This shell covers the inner side of a toy robot's right shin, between the ankle and a knee that starts 76 mm above the ankle pin and is 30 mm wide. Heights are from that pin, widths from the leg's mid-plane. The leg's strut is 24 mm wide and has round 9.1 mm ways straight through it at heights 30 and 72. There the outer shell's bosses, 5.5 mm across with 2.1 mm pilot holes, end on the outer side, 5 mm short of the mid-plane. The ankle's cheek stands 17.5 mm out, reaches 26 mm behind the pin and 5.5 mm above it, and tilts 10° each way; the pin's end in it should be hidden. A link moves up to 24 mm behind the pin line. Front openings for two separate covers are shared with the outer shell: an arch up to height 30, and a wedge from 8 mm half-width at 36 to 19.5 at 88. Yearly need: 60,000.

An 8 mm screw can't span a shin 45 mm wide, so this half carries the screw heads inward. Two tubes run from its skin into the strut and end 6 mm beyond the mid-plane, where they slip over the outer shell's bosses. The heads seat 3.4 mm beyond the mid-plane and face the other leg, out of sight. The tubes have 1° of draft; where they enter the strut they are 9.0 mm across, just inside its 9.1 mm ways.

The shell is moulded ABS, 1.8 mm thick. Its rear edge stops at height 17, well clear of the tilting cheek's back corner, which rises to 5.5 × cos 10° + 26 × sin 10° = 10 mm. Only a tongue at the side goes on down to 2.1 mm below the pin's axis, to hide its end. Inside, the tongue has about 2.4 mm to the cheek at the pin, and about 1 mm at its front edge, where the skin curves in. Ribs that end 0.05 mm from the strut's flank keep the shell from being pressed in.

The model, in build123d:

```python
"""Right inner shin. X is up from the ankle pin, Y forward, and Z runs from the leg's mid-plane toward the other leg."""

import functools
import math
from bisect import bisect
from itertools import accumulate
from build123d import *

WALL = 1.8
RIB = 1.2
DRAFT, PIN_DRAFT, SKIN_DRAFT = 1.0, 0.8, 3.0
PLAY = 0.15
LEAD = 0.4
GROOVE_W, GROOVE_DEPTH = 0.8, 0.4  # styling lines
PILOT, BOSS, CLEAR, WELL, WELL_TUBE, WELL_FLOOR, SPIGOT = 2.1, 5.5, 2.9, 5.6, 8.4, 1.6, 1.0
STRUT_W = 24
SHIN_SCREWS = (30, 72)
SHELL_MEET = 5
SHIN = [(-4, -27, 15, 21.8), (14, -27, 15.5, 22.6), (32, -27, 15, 21), (50, -29, 15.5, 20), (68, -31, 17.5, 22), (87, -27, 17.5, 21.6)]
SHIN_SIDE = [(17, -35), (84, -35), (85.5, 0, 30), (85, 25), (17, 25), (16.5, 11, 3), (-2.5, 5, 3), (-2.5, -12, 4), (17, -22, 4)]
SHIN_PLATE = [(8, 36, 6), (19.5, 88), (-19.5, 88), (-8, 36, 6)]
SHIN_ARCH = [(19, 10), (12, 26.5, 14), (0, 31, 14), (-12, 26.5, 14), (-19, 10)]
LEG_FULL = 3.2


def slope(angle):
    return math.tan(math.radians(angle))


def join(*solids):
    add(list(solids))


def cut(*solids):
    add(list(solids), mode=Mode.SUBTRACT)


def keep(solid):
    add(solid, mode=Mode.INTERSECT)


def outline(corners, grow=0.0):
    """A closed wire through corners (x, y) or (x, y, radius), anticlockwise, moved outward by grow."""
    points, ends, edges = [Vector(c[0], c[1]) for c in corners], [], []
    for k, corner in enumerate(corners):
        a, b = (points[k] - points[k - 1]).normalized(), (points[(k + 1) % len(points)] - points[k]).normalized()
        turn = math.atan2(a.cross(b).Z, a.dot(b))
        out = Vector(a.Y + b.Y, -a.X - b.X).normalized()
        tip = points[k] + out * (grow / math.cos(turn / 2))
        r = max(corner[2] + grow * math.copysign(1, turn), 0.3) if len(corner) > 2 else 0
        run = r * abs(math.tan(turn / 2))
        ends.append((tip - a * run, tip - out * math.copysign(r / math.cos(turn / 2) - r, turn), tip + b * run, r))
    for k, (start, middle, end, r) in enumerate(ends):
        edges.append(Edge.make_line(ends[k - 1][2], start))
        edges += [Edge.make_three_point_arc(start, middle, end)] if r else []
    return Wire(edges)


def box_corners(x0, x1, y0, y1, r=0):
    (x0, x1), (y0, y1) = sorted((x0, x1)), sorted((y0, y1))
    return [(x, y, r) if r else (x, y) for x, y in ((x0, y0), (x1, y0), (x1, y1), (x0, y1))]


def plate(wire, root, tip, draft=DRAFT):
    """An outline that stands on the height root and tapers to the height tip."""
    face = Face(wire).translate((0, 0, root))
    face = face if face.normal_at().Z * (tip - root) > 0 else -face
    return Solid.extrude_taper(face, (0, 0, tip - root), draft) if draft else Solid.extrude(face, (0, 0, tip - root))


def block(x0, x1, y0, y1, root, tip, r=0, draft=DRAFT):
    return plate(outline(box_corners(x0, x1, y0, y1, r)), root, tip, draft)


def rib(x0, x1, y0, y1, root, tip, r=0):
    """A drafted block that has these sizes at its tip."""
    return plate(outline(box_corners(x0, x1, y0, y1, r), abs(tip - root) * slope(PIN_DRAFT)), root, tip, PIN_DRAFT)


def post(x, y, d, root, tip, draft=PIN_DRAFT):
    """A drafted pin, d across at its tip."""
    h = abs(tip - root)
    return Solid.make_cone(d / 2 + h * slope(draft), d / 2, h, Plane((x, y, root), x_dir=(1, 0, 0), z_dir=(0, 0, tip - root)))


def pin(x, y, d, z0, z1):
    return Solid.make_cylinder(d / 2, abs(z1 - z0), Plane((x, y, min(z0, z1))))


def ring(x, y, d, bore, root, tip):
    """A drafted tube, d by bore at its tip."""
    return post(x, y, d, root, tip).cut(post(x, y, bore - 2 * abs(tip - root) * slope(PIN_DRAFT), tip, root))


def half_space(side, z=0.0):
    return block(-300, 300, -300, 300, z, z + side * 300, draft=0)


def quadrant(a, b, n, steps, until=0.0):
    """Points (size, rise) at even steps up a superellipse of fullness n, a wide and b high, that leans in by the skin's draft."""
    lean = slope(SKIN_DRAFT) * b / a
    rises = [1 - (1 - k / 600) ** 3 for k in range(601)]
    fine = [p for p in (((1 - lean * r) * (1 - r ** n) ** (1 / n), r) for r in rises) if p[0] > until]
    fine.append((until, fine[-1][1]))
    run = [0, *accumulate(math.hypot(a * (q[0] - p[0]), b * (q[1] - p[1])) for p, q in zip(fine, fine[1:]))]
    spots = [(min(bisect(run, s), len(run) - 1), s) for s in (run[-1] * k / steps for k in range(steps + 1))]
    points = [[p + (q - p) * (s - run[i - 1]) / (run[i] - run[i - 1]) for p, q in zip(fine[i - 1], fine[i])] for i, s in spots]
    return [(size, rise / fine[-1][1]) for size, rise in points]


def limb(rows, n, sides, wall=0.0):
    """A skin along X through rows (x, y0, y1, height), above the parting, below it or both; with wall, the room in it."""
    sections = []
    for x, y0, y1, high in rows:
        middle, half = (y0 + y1) / 2, (y1 - y0) / 2 - wall
        arch = quadrant((y1 - y0) / 2, high, n, 6)
        arch += [(-size, rise) for size, rise in arch[-2::-1]]
        edges = [Edge.make_spline([(x, middle + half * size, side * (high - wall) * rise) for size, rise in arch], parameters=list(range(len(arch)))) for side in sides]
        sections.append(Wire(edges if len(sides) > 1 else [*edges, Edge.make_line((x, middle - half, 0), (x, middle + half, 0))]))
    return Solid.make_loft(sections)


def hollow(room, side, *features):
    """Takes the room out of a half shell and leaves its bosses and ribs standing, those that cross the parting too."""
    cut(room.cut(*features) if features else room)
    past = [f & half_space(-side) for f in features if min(side * f.bounding_box().min.Z, side * f.bounding_box().max.Z) < -0.01]
    if past:
        join(*past)


def lead_in(x, y, d, z, way, size=LEAD):
    """The chamfer at the mouth of a bore d, which runs up (1) or down (-1) from the face at z."""
    return Solid.make_cone(d / 2 + size + 0.02, d / 2 - 0.1, size + 0.12, Plane((x, y, z - way * 0.02), x_dir=(1, 0, 0), z_dir=(0, 0, way)))


def blind_hole(x, y, d, mouth, floor):
    """A blind bore with a lead-in."""
    return pin(x, y, d, mouth, floor).fuse(lead_in(x, y, d, mouth, math.copysign(1, floor - mouth)))


def boss(x, y, root, tip):
    """A screw boss with its pilot hole."""
    return ring(x, y, BOSS, PILOT, root, tip)


def well(x, y, root, meet, draft=PIN_DRAFT):
    """The tube that takes a screw's head down to the boss, and fits over the boss's end."""
    return post(x, y, WELL_TUBE, root, meet + math.copysign(SPIGOT, meet - root), draft)


def well_holes(x, y, root, meet, spigot=True):
    way = math.copysign(1, meet - root)
    holes = [post(x, y, WELL, root, meet - way * WELL_FLOOR), pin(x, y, CLEAR, meet - way * 2, meet + way * 0.5)]
    return holes + [blind_hole(x, y, BOSS + 2 * PLAY, meet + way * SPIGOT, meet)] * spigot


def window(corners, low, high, grow=0.0):
    """The prism of an inlay's outline, which widens toward the outside."""
    return plate(outline(corners, grow + (high - low) * slope(PIN_DRAFT) / 2), high, low, PIN_DRAFT)


SIDE_ON = Plane((0, 0, 0), x_dir=(0, 1, 0), z_dir=(1, 0, 0)).location  # leg shells and links, on the strut


@functools.cache
def leg_skin(rows, sides, wall):
    return limb(rows, LEG_FULL, sides, wall)


def leg_window(corners, grow=0.0):
    """The prism of a plate on the front of the leg."""
    return window(corners, 4.8, 25, grow)


def leg_shell(rows, side_view, plates, screws, side, bands=()):
    """The outer half has the bosses, the inner half the screw wells; both pass through the strut."""
    root = side * 27
    fins = [rib(x - RIB / 2, x + RIB / 2, -7.5, -2, root, side * (STRUT_W / 2 + 0.05)) for x in screws]
    with BuildPart() as part:
        join(leg_skin(tuple(rows), (side,), 0))
        for x in bands:
            cut(rib(x, x + GROOVE_W, -40, 40, root, 0).cut(leg_skin(tuple(rows), (side,), GROOVE_DEPTH)))
        hollow(leg_skin(tuple(rows), (side,), WALL), side, *fins, *[boss(x, 0, root, SHELL_MEET) if side > 0 else well(x, 0, root, SHELL_MEET, DRAFT) for x in screws])
        keep(plate(outline(side_view), 0, side * 30).fuse(block(min(screws) - 6, max(screws) + 6, -6, 6, -10, 10, draft=0)))
        cut(*[SIDE_ON.inverse() * leg_window(corners) for corners in plates])
        if side < 0:
            cut(*[h for x in screws for h in well_holes(x, 0, -30, SHELL_MEET)])
    return part.part


@functools.cache
def make_left_inner_shin():
    return leg_shell(SHIN, SHIN_SIDE, [SHIN_PLATE, SHIN_ARCH], SHIN_SCREWS, -1)


piece = make_left_inner_shin()
plane = Plane.XY

with BuildPart() as part:
    add(piece.mirror(plane))

result = part.part
```
